This is the housing of a small safety valve that must let steam out of a coffee maker's boiler at 3 bar and close again. From the face of the boss on which it seats, the boss has a lead-in 0.9 mm deep, a smooth 8.6 mm bore to 2.2 mm and an M8 x 0.75 thread to 9.7 mm; a 7 x 1 mm O-ring seals in the smooth bore. Inside go a 4 mm ball centred 6.9 mm below that face, a plunger with a 4 mm head, a spring 4 mm across that presses with 2.8 N, and a slotted disc, 5.9 x 0.5 mm, whose inner face must stay 3.5 mm above the seating face. It is tightened with a 10 mm spanner, touches steam and drinking water, and is made 50,000 times a year.

The retaining disc must be locked in after loading, so the metal has to fold without cracking. Brass C260 does that and is lead-free. The body is turned from hexagon bar in two chuckings, and its lip is rolled over the disc last.

A 3 mm inlet opens into a 60 degree cone. The 4 mm ball touches it on a circle 4 x cos 30 = 3.46 mm across, so 3 bar gives 0.3 x 9.4 = 2.8 N, which matches the spring. The 5 mm bore leaves 0.5 mm round the ball and the plunger's head for steam.

Under the hexagon, an 8.4 mm land 0.9 mm long holds the O-ring beyond the boss's lead-in. The ring sits on a 7 mm journal, 1.3 mm long, where 0.8 mm of room squeezes it by 20%. The disc lies in a 6 mm recess at the hexagon's outer face.

The model, in CadQuery:

```python
"""Valve body."""

import math
import cadquery as cq

HEX_AF = 10
HEX_H = 3.5
NOSE_R = 3.6
LIP_T = 0.6
VALVE_D = 8
THREAD_L = 7.5
CHAMFER = 0.6
RING_BORE_R = 3.5
GROOVE_W = 1.3
LEAD_IN = 0.9
LAND_R = 4.2
BORE_R = 2.5
DRILL_POINT = 140
INLET_R = 1.5
SEAT_DEPTH, SEAT_ANGLE, SEAT_MOUTH_R = 8.3, 60, 2  # the cone seat leads the ball home
RECESS_R = 3
RETAINER_T = 0.5
GLAND_L = LEAD_IN + GROOVE_W
NOSE_Z = HEX_H + RETAINER_T + LIP_T
SEAT_APEX = -SEAT_DEPTH - INLET_R / math.tan(math.radians(SEAT_ANGLE / 2))
SEAT_TOP = SEAT_APEX + SEAT_MOUTH_R / math.tan(math.radians(SEAT_ANGLE / 2))
BORE_Z = SEAT_TOP + (BORE_R - SEAT_MOUTH_R) / math.tan(math.radians(DRILL_POINT / 2))


def turned(*outline):
    """Solid about z with that half outline."""
    return cq.Workplane("XZ").polyline(outline).close().revolve(360, (0, 0, 0), (0, 1, 0))


hexagon = (
    cq.Workplane("XY")
    .polygon(6, HEX_AF / math.cos(math.radians(30)))
    .extrude(HEX_H)
    .intersect(turned((0, 0), (HEX_AF / 2 + 1, 0), (HEX_AF / 2 + 1, HEX_H - CHAMFER), (HEX_AF / 2, HEX_H), (0, HEX_H)))
)
nose = cq.Workplane("XY").circle(NOSE_R).extrude(NOSE_Z).faces(">Z").edges().fillet(LIP_T - 0.1)
thread = (
    cq.Workplane("XY", origin=(0, 0, -GLAND_L))
    .circle(VALVE_D / 2)
    .extrude(-THREAD_L)
    .faces("<Z")
    .edges()
    .chamfer(CHAMFER)
)
gland = cq.Workplane("XY").circle(RING_BORE_R).extrude(-GLAND_L)
land = cq.Workplane("XY").circle(LAND_R).extrude(-LEAD_IN)
recess = cq.Workplane("XY", origin=(0, 0, HEX_H)).circle(RECESS_R).extrude(RETAINER_T)

body = hexagon.union(nose).union(gland).union(land).union(thread)
body = body.faces(">Z").workplane(origin=(0, 0, 0)).hole(2 * INLET_R)
body = body.cut(
    turned((0, SEAT_APEX), (SEAT_MOUTH_R, SEAT_TOP), (BORE_R, BORE_Z), (BORE_R, NOSE_Z), (0, NOSE_Z))
).cut(recess)

result = body
```
